- Cover for the place where a robot's cable bundle enters the hollow, turning shaft of its forearm from behind. It keeps hands and most dirt away from the shaft.
- Datum: the shaft's axis and the flat metal face round it, which doesn't turn.
- Inside, a cable bracket stands 32 mm off the face and reaches 97 mm from the axis.
- The bundle, 18 mm thick, leaves the shaft rearward and bends down. It reaches 87 mm from the face before it passes out below.
- The cap goes on after the cables are laid and plugged.
- The face has three M5 threaded holes on a 222 mm circle: one at the top, the others 125° to each side.
- Oil mist, 5 to 45 °C, an occasional knock; no other load.
- 1,500 a year.

The cables are already in place, so a closed cap with a hole can't go on. I cut a slot that runs from the crown down through the side and the brim, and the cap slides over the bundle from behind. The slot is 26 mm wide at the crown and about 21 mm at the face, just enough for the 18 mm bundle to pass. A slot of 54 mm would leave 36 mm open beside the bundle, and fingers could reach the turning shaft there.

Between the bundle and the face even the narrow slot would let a finger in, so a closing plate covers that stretch once the cap is on. It is a piece of its own, which I ask of the designer of the robot's sheet-metal parts: steel, 1.9 mm thick, with a tongue 40 mm wide that stands close against the outside of the dome. The tongue ends 68 mm from the face, just short of the bundle, whose near side lies at 87 - 18 = 69 mm. The plate's foot is a curved strip, 12 mm wide, that lies on the brim and is held by the two lower screws, so neither the cap nor the metal face needs more holes. M5 screws 10 mm long still reach 5 mm into the metal. No gap left round the bundle is wider than 8 mm. Without its plate the cap doesn't keep hands out, so the two are always fitted together.

The bracket and the bend set the room inside: about 101 mm radius at the face and 93 mm depth, which leaves 4 mm beside the bracket and 6 mm behind the cables. A large radius of 36 mm rounds the crown's edge.

ABS is tough enough for knocks, and 1,500 a year pays for a simple mould. The walls are 3 mm throughout and taper by about 2.5°. Slot and screw holes taper along the same line of draw, so the mould needs no slides. The brim, 236 mm across, gives the upper screw's head and the closing plate's foot a flat seat outside the dome.

CAD program (FreeCAD, mm):

```python
"""Cable cap. The origin lies on the shaft's axis, in the metal face; z points rearward and x up."""

import math
import FreeCAD as App
import Part
from FreeCAD import Vector

X, Z, ZERO = Vector(1, 0, 0), Vector(0, 0, 1), Vector(0, 0, 0)


def ring(circle, angles):
    """Points on a bolt circle at the given angles."""
    return [Vector(circle / 2 * math.cos(math.radians(a)), circle / 2 * math.sin(math.radians(a)), 0) for a in angles]


DRAFT = 1.5
CAP_SKIN, CAP_WALL, CAP_BRIM = (104, 96, 36), 3, 118  # radius, height, edge radius
CAP_SCREWS = ring(222, [0, 125, 235])


def polygon(profile):
    """A closed wire in XY through the given corners; a third number rounds its corner."""
    points = [Vector(p[0], p[1], 0) for p in profile]
    corners = []
    for k, p in enumerate(profile):
        point = points[k]
        if len(p) < 3:
            corners.append((point, None, point))
            continue
        back = (points[k - 1] - point).normalize()
        ahead = (points[(k + 1) % len(points)] - point).normalize()
        half = back.getAngle(ahead) / 2
        inward = (back + ahead).normalize()
        reach = p[2] / math.tan(half)
        middle = point + inward * (p[2] / math.sin(half) - p[2])
        corners.append((point + back * reach, middle, point + ahead * reach))
    edges = []
    for k, (start, middle, end) in enumerate(corners):
        if middle is not None:
            edges.append(Part.Arc(start, middle, end).toShape())
        edges.append(Part.LineSegment(end, corners[(k + 1) % len(corners)][0]).toShape())
    return Part.Wire(edges)


def oblong(u0, u1, v0, v1, r, level, inset=0.0):
    """A rounded rectangle at height level, drawn in by inset."""
    u0, u1, v0, v1, r = u0 + inset, u1 - inset, v0 + inset, v1 - inset, r - inset
    return polygon([(u1, v1, r), (u0, v1, r), (u0, v0, r), (u1, v0, r)]).translated(Z * level)


def spun(profile):
    """A profile of radii and heights revolved about the z axis."""
    face = Part.Face(polygon(profile))
    face.rotate(ZERO, X, 90)
    return face.revolve(ZERO, Z, 360)


def cap_body():
    r, high, edge = CAP_SKIN
    return spun([(0, 0), (CAP_BRIM, 0), (CAP_BRIM - 0.1, CAP_WALL), (r, CAP_WALL, 1), (r - 4, high, edge), (0, high)])


def cap_room():
    r, high, edge = CAP_SKIN
    return spun([(0, -1), (r - CAP_WALL + 0.2, -1), (r - 4 - CAP_WALL, high - CAP_WALL, edge - CAP_WALL), (0, high - CAP_WALL)])


def cap_openings():
    """The cable's slot, which a plate under the two lower screws closes up to the cable, and the screw holes."""
    top = CAP_SKIN[1] + 1
    slot = Part.makeLoft([
        oblong(-140, -52, -13, 13, 10, top),
        oblong(-140, -52, -13, 13, 10, 0, top * math.tan(math.radians(DRAFT))),
    ], True, True)
    long = CAP_WALL + 1
    root = 5.5 / 2 + long * math.tan(math.radians(2))
    return [slot] + [Part.makeCone(5.5 / 2, root, long, p) for p in CAP_SCREWS]


result = cap_body().cut([cap_room(), *cap_openings()])
Part.show(result)
```
